- Fan on the rotor of a 385 kVA generator. It draws cooling air through the machine, which loses about 21 kW as heat.
- Datum: the shaft's axis and the rear face of the rotor's hub. Distances count toward the stator.
- The shaft has a 105 mm seat behind that face. The hub is 170 mm across and has six M10 threads on a 140 mm circle, 24 mm deep.
- Air arrives along the shaft through a round opening of 384 mm, in a fixed web that begins at 115 mm. It leaves outward through windows all round, from −38 to 98 mm.
- The rotor is threaded in from the hub's end, with the fan on it, through a 490 mm bore.
- Speed is 1,500 rpm, for days on end. The fan must run in balance.
- We build 150 sets a year.

Air comes in along the shaft and must leave sideways, so this is a radial fan: a 6 mm disc with twelve blades on the stator's side. I cast it in A356. It is light on the rotor, and a sand pattern is affordable for 150 a year.

The blades are straight and radial. They draw out of the sand without a core. They are 7.5 mm thick at the root and narrow by 1 degree a side, with 3 mm fillets. A blade weighs about 0.12 kg and pulls outward with 0.12 × 157² × 0.189 = 560 N. That acts along its 78 mm length, so the root sees only 560 × 50 / (7.5 × 78² / 6) = 4 MPa. The disc sees more. The twelve blades pull outward above it and bend it where it leaves the boss, at 110 mm radius: 12 × 560 × 50 / (2π × 110) × 6 / 6² = 81 MPa, and more close to the blades' inner ends. A356 yields at about 80 MPa as cast, so the casting is heat-treated to T6, which yields at 165 MPa. Quenching can warp the disc, so the bore and the seat on the hub are machined after it.

The disc is 470 mm across and passes the 490 mm bore with 10 mm all round. The blades are 100 mm high and end 9 mm before the web. They begin at 150 mm radius, inside the opening's 192 mm, so the air enters between them.

A 10 mm thick boss takes the six bolts. Its 105.1 mm bore centres the fan on the shaft.

As cast, the fan is not in balance. One blade that is 0.5 mm too thick puts 10 g at 189 mm radius, or 1,900 g·mm; G6.3 allows this 4.3 kg fan 4,300 × 6.3 / 157 = 170 g·mm. So each fan is balanced to G6.3 on an expanding mandrel, by milling the disc's rim, before it is fitted. For that one blade the cut is 3 mm deep and 175 mm long, and leaves 1 mm to the blades' fillets. The bore's play can still shift the fan by 0.05 mm, or 215 g·mm, so I ask the rotor's designer to do the rotor's last balancing with the fan on. The rotor's balance weights are bolted on over 100 mm beyond the blades, where a spanner still reaches them.

CAD program (build123d, mm):

```python
"""Rotor fan. z runs along the shaft toward the stator; the hub's rear face, the brief's datum, lies at z = 70."""

from build123d import *

HUB_END = 70
ROTOR_FAN_R, ROTOR_FAN_T, ROTOR_FAN_BOSS, ROTOR_FAN_SEAT, BLADES, BLADE_H = 235, 6, (95, 10), 105, (12, 150, 228, 7.5), 100
SPIGOT_PLAY = 0.1
CAST_R = 3
ROTOR_FAN_BORE = ROTOR_FAN_SEAT + SPIGOT_PLAY
Z = Vector(0, 0, 1)
CUT = Mode.SUBTRACT
ON_BASE = (Align.CENTER, Align.CENTER, Align.MIN)


def boss(d, starts, way, length, mode=Mode.ADD):
    """Cylinders that stand on the points."""
    with Locations(*[Plane(Vector(p), z_dir=way) for p in starts]):
        Cylinder(d / 2, length, align=ON_BASE, mode=mode)


def drill(d, starts, way, depth):
    boss(d, starts, way, depth, CUT)


def circle_of(d, count, z=0, start=0):
    """Points on a pitch circle about z."""
    return [Vector(d / 2, 0, z).rotate(Axis.Z, start + 360 * k / count) for k in range(count)]


def rounded_polygon(corners):
    """A polygon in the sketch; a third number rounds that corner."""
    shape = Polygon(*[c[:2] for c in corners], align=None, mode=Mode.PRIVATE).face()
    for u, v, radius in (c for c in corners if len(c) > 2):
        shape = shape.fillet_2d(radius, [shape.vertices().sort_by_distance((u, v, 0))[0]])
    add(shape)


def turned(profile, mode=Mode.ADD, on=Plane.XY):
    """A body of revolution from (radius, height) points, about the plane's normal."""
    with BuildSketch(Plane(on.origin, on.x_dir, -on.y_dir)) as section:
        rounded_polygon(profile)
    revolve(section.sketch, Axis(on.origin, on.z_dir), mode=mode)


ROTOR_FAN_BOLTS = circle_of(140, 6, start=30)


def rotor_fan_body():
    """Cast, and heat-treated to T6 before it is machined. Each fan is balanced by milling the disc's rim; these cuts differ, and are left off."""
    bore, (boss_r, boss_h), face = ROTOR_FAN_BORE / 2, ROTOR_FAN_BOSS, HUB_END + ROTOR_FAN_T
    count, r0, r1, thick = BLADES
    with BuildPart() as part:
        turned([(bore, HUB_END), (ROTOR_FAN_R, HUB_END), (ROTOR_FAN_R, face), (boss_r + 15, face), (boss_r, HUB_END + boss_h), (bore, HUB_END + boss_h)])
        with BuildSketch(Plane.XY.offset(face)) as blades:
            with PolarLocations((r0 + r1) / 2, count):
                SlotOverall(r1 - r0, thick)
        extrude(blades.sketch, BLADE_H, taper=1)
        roots = part.faces().filter_by(Axis.Z).filter_by_position(Axis.Z, face - 0.1, face + 0.1)[0].inner_wires()
        fillet([edge for root in roots for edge in root.edges()], CAST_R)
    return part.part


with BuildPart() as part:
    add(rotor_fan_body())
    drill(11, [p + Z * HUB_END for p in ROTOR_FAN_BOLTS], Z, ROTOR_FAN_BOSS[1])

result = part.part
```
